- Driving pinion for the nod of a robot's head, fixed to a servo's disc horn.
- Datum: the horn's outer face, z away from the servo.
- Horn: 20 mm across, 3 thick, with four M3 threads on a 14 mm circle.
- Mating gear: module 1, 30 teeth, 20° pressure angle, 6 mm wide, from z = -1 to 5; centres 30 mm apart; ratio 1:1.
- Far support: a plain bush of 4 mm bore from z = 7.25 to 11.25, in a post whose face is at z = 6.5. Servo and pinion slide into it together along the axis.
- Load: servo stall, 2.5 N m, so 167 N on the teeth and 178 N across the axis.
- Runs dry, 45°/s; 5 a year.

Left to itself, the servo's spline would take the whole 178 N from the teeth and let the centres spread. So the pinion has a journal on its far side, 3.98 mm across and 4.5 mm long, for the bush. Even if it took the full load 2.9 mm out, it would see 178 × 2.9 / 6.2 = 83 MPa, which brass C360 stands.

The teeth match the gear: module 1, 30 teeth, thinned by 0.08 mm. They are 7 mm wide, from z = -1 to 6, so they cover the gear's full width and stop 0.5 mm short of the post.

On the servo's side a recess of 20.05 mm, 1 mm deep, centres the pinion on the horn. Four countersunk M3 screws hold it, with their heads sunk so that they clear the post.

Journal and tip diameter are turned in one chucking, so the teeth run true to the bush. Then the blank is hobbed.

CAD program (FreeCAD, mm):

```python
"""Nod pinion. The horn's face lies at z = 0."""

import math
import FreeCAD as App
import Part
from FreeCAD import Vector

Z = Vector(0, 0, 1)


def at(point, axis):
    """A place whose z lies along axis."""
    return App.Placement(point, App.Rotation(Z, axis))


def grid(a, b):
    """The four corners at plus and minus a and b."""
    return [(i * a, j * b) for i in (-1, 1) for j in (-1, 1)]


LEAD = 0.5  # lead-in of bores and spigots
M3_CLEAR = 3.4
SINK_D = 6.72  # ISO 10642 M3 head
HORN_D = 20
HORN_PCD = 14
HORN_HOLES = grid(HORN_PCD / 2 * math.sqrt(0.5), HORN_PCD / 2 * math.sqrt(0.5))
HORN_PILOT_D = HORN_D + 0.05  # turned recess that centres a horn
PIVOT_BUSH_BORE = 4  # of the nod's pinion
GEAR_MODULE = 1
GEAR_TEETH = 30
PINION_W = 7
GEAR_BACKLASH = 0.08
PINION_PILOT_L = 1
JOURNAL_D = PIVOT_BUSH_BORE - 0.02
JOURNAL_L = 4.5


def rods(places, d, z0, z1):
    """A boss or a bore along the z of each place."""
    rod = Part.makeCylinder(d / 2, abs(z1 - z0), Vector(0, 0, min(z0, z1)))
    return [rod.transformed(place.toMatrix()) for place in places]


def lead_ins(places, d, z=0):
    """Chamfers the mouth of each bore, which opens toward the +z of its place."""
    cone = Part.makeCone(d / 2 - 0.1, d / 2 + LEAD, LEAD + 0.1, Vector(0, 0, z - LEAD - 0.1))
    return [cone.transformed(place.toMatrix()) for place in places]


def screw_holes(seats, grip):
    sink_h = (SINK_D - M3_CLEAR) / 2
    sink = Part.makeCone(M3_CLEAR / 2, SINK_D / 2, sink_h, Vector(0, 0, -sink_h))
    return rods(seats, M3_CLEAR, 0, -grip) + [sink.transformed(seat.toMatrix()) for seat in seats]


def pegs(places, d, length):
    """A chamfered peg along the z of each place."""
    tip = Part.makeCone(d / 2, d / 2 - LEAD, LEAD, Vector(0, 0, length - LEAD))
    return rods(places, d, 0, length - LEAD) + [tip.transformed(place.toMatrix()) for place in places]


def gear_blank(z):
    """Involute teeth at 20 degrees, one of them on +x."""
    pitch = GEAR_MODULE * GEAR_TEETH / 2
    base, tip, root = pitch * math.cos(math.radians(20)), pitch + GEAR_MODULE, pitch - 1.25 * GEAR_MODULE

    def involute(r):
        angle = math.acos(min(base / r, 1))
        return math.tan(angle) - angle

    def flank(tooth, side, r):
        angle = 2 * math.pi * tooth / GEAR_TEETH + side * ((math.pi * GEAR_MODULE / 2 - GEAR_BACKLASH) / (2 * pitch) + involute(pitch) - involute(r))
        return Vector(r * math.cos(angle), r * math.sin(angle), z)

    edges = []
    for k in range(GEAR_TEETH):
        edges += [
            Part.LineSegment(flank(k, -1, root), flank(k, -1, base)).toShape(),
            Part.Arc(*(flank(k, -1, r) for r in (base, pitch, tip))).toShape(),
            Part.LineSegment(flank(k, -1, tip), flank(k, 1, tip)).toShape(),
            Part.Arc(*(flank(k, 1, r) for r in (tip, pitch, base))).toShape(),
            Part.LineSegment(flank(k, 1, base), flank(k, 1, root)).toShape(),
            Part.LineSegment(flank(k, 1, root), flank((k + 1) % GEAR_TEETH, -1, root)).toShape(),
        ]
    return Part.Face(Part.Wire(edges))


face = PINION_W - PINION_PILOT_L
pinion = gear_blank(-PINION_PILOT_L).extrude(Z * PINION_W)
pinion = pinion.multiFuse(pegs([at(Vector(0, 0, face), Z)], JOURNAL_D, JOURNAL_L)).removeSplitter()

cuts = rods([App.Placement()], HORN_PILOT_D, -PINION_PILOT_L, 0)
cuts += lead_ins([at(Vector(0, 0, 0), Vector(0, 0, -1))], HORN_PILOT_D, PINION_PILOT_L)
# Countersunk screw M3x10
cuts += screw_holes([at(Vector(x, y, face), Z) for x, y in HORN_HOLES], face)
for tool in cuts:
    pinion = pinion.cut(tool)

result = pinion.removeSplitter()
Part.show(result)
```
